Two pivots of a bench's backrest each need a part that lets an M12 bolt, class 10.9, be tightened to 50 Nm while the joint still turns freely. The bolt passes through two steel bosses with 12.5 mm bores, whose inner faces are 113.6 mm apart before painting; paint adds 0.08 mm to each face. Between them sit flanged plastic bushes with a 16 mm bore, which turn on this part and take up 112 mm over their flanges. The frame that carries the bosses must slip over the part by hand, and can spring in by a few tenths of a millimetre. The strut pivot carries up to 10.4 kN across the bolt. Yearly need: 4,000.

A tube round the bolt does both jobs: the bosses clamp its ends, and the bushes run on its outside. I use cold-drawn S355 tube, 16 mm outside with a 1.8 mm wall, which leaves a 12.4 mm bore for the bolt. The outside is ground to 15.94 mm, 0.06 mm under the bushes' bore, and zinc plated.

Length is the size that matters. At 113.0 mm the tube is 0.6 mm shorter than the bare gap and still 0.44 mm shorter after painting, so the frame slips over it. The nut then springs each side in by 0.22 mm. The bushes keep 1 mm of end play in all.

At 50 Nm the bolt pulls about 50 / (0.2 × 0.012) = 21 kN. On the end face, inside its 0.3 mm chamfer, that is about 330 MPa, which is why mild steel won't do.

The model, in CadQuery:

```python
"""Back spacer."""

import cadquery as cq

PLATE = 5
SPACER_TUBE = (16, 1.8)
SPACER_PLAY = 0.06
SPACER_EDGE = 0.3
SPACER_FIT = 0.6  # a spacer is so much shorter than its bare gap, so that the coated weldment slips over it; the nut draws the rest shut
FLANGE_T = 1
END_PLAY = 0.5
SIDE_Y = 50
BOSS_PROUD = 2
RAIL_Y = SIDE_Y + PLATE + FLANGE_T + END_PLAY + SPACER_FIT / 2 + BOSS_PROUD
BACK_SPACER_L = 2 * (RAIL_Y - BOSS_PROUD) - SPACER_FIT


def round_tube(d, wall, length):
    """A length of round tube along z, centred."""
    return (
        cq.Workplane("XY")
        .workplane(offset=-length / 2)
        .circle(d / 2)
        .circle(d / 2 - wall)
        .extrude(length)
    )


def spacer(d, wall, length, play=SPACER_PLAY):
    return (
        round_tube(d - play, wall - play / 2, length)
        .edges(cq.selectors.RadiusNthSelector(-1))
        .chamfer(SPACER_EDGE)
    )


result = spacer(*SPACER_TUBE, BACK_SPACER_L)
```
